A large rubber block stops the shoulder of a robot arm at each end of its swing. It has to be replaceable, so it is bonded to a carrier that is fixed to the end of a steel stop. Design the carrier. Heights are from the foot of the stop.

- End face of the stop: flat, 40 wide, 75 high, with two M5 threads at height 12, 13 each side of the middle.
- Rubber: bonded face 38.7 wide, from height 23 to 75.
- The arm's dog sweeps everything above height 21 and squeezes the rubber to about half its length, with an estimated 68 kN.
- Exposed to coolant and hose water.
- Two per robot, so 600 a year.

The stop behind the carrier takes the push, so the plate is only squeezed: 68 kN over 38.7 × 52 mm is 34 MPa. It can be thin, and 3 mm of S235 is flat enough to bond to and stiff enough to handle. It is laser-cut and painted.

The screws must never be struck. They sit below the rubber, where the top of an M5 head reaches height 16.3, and the dog passes at 21. The rubber can then be squeezed as far as it will go without meeting metal fastenings.

That gives a plate 40 mm wide and 71 mm high, from height 4 to 75, flush with the stop at the top and sides. The two 5.5 mm holes keep at least 4.25 mm of metal to the edge.

The part in CadQuery (millimetres):

```python
"""Buffer plate. Its back lies on z = 0 and its height runs along y; y = 0 is the line of the screws, 12 above the foot of the stop."""

import cadquery as cq

CLEAR = {3: 3.4, 4: 4.5, 5: 5.5, 6: 6.6, 8: 9, 10: 11, 12: 13.5}
J2_STOP_RADII = (124, 164)
J2_STOP_HIGH = 75
BUFFER_SCREWS = (26, 12)
PAD_PLATE = 3

BUFFER_HALF = (J2_STOP_RADII[1] - J2_STOP_RADII[0]) / 2

result = (
    cq.Workplane("XY", origin=(0, -8, 0))
    .box(2 * BUFFER_HALF, J2_STOP_HIGH - BUFFER_SCREWS[1] + 8, PAD_PLATE, centered=(True, False, False))
    .edges("|Z")
    .fillet(0.5)
    .faces(">Z")
    .workplane(origin=(0, 0, PAD_PLATE))
    .rarray(BUFFER_SCREWS[0], 1, 2, 1)
    .hole(CLEAR[5])
)
```
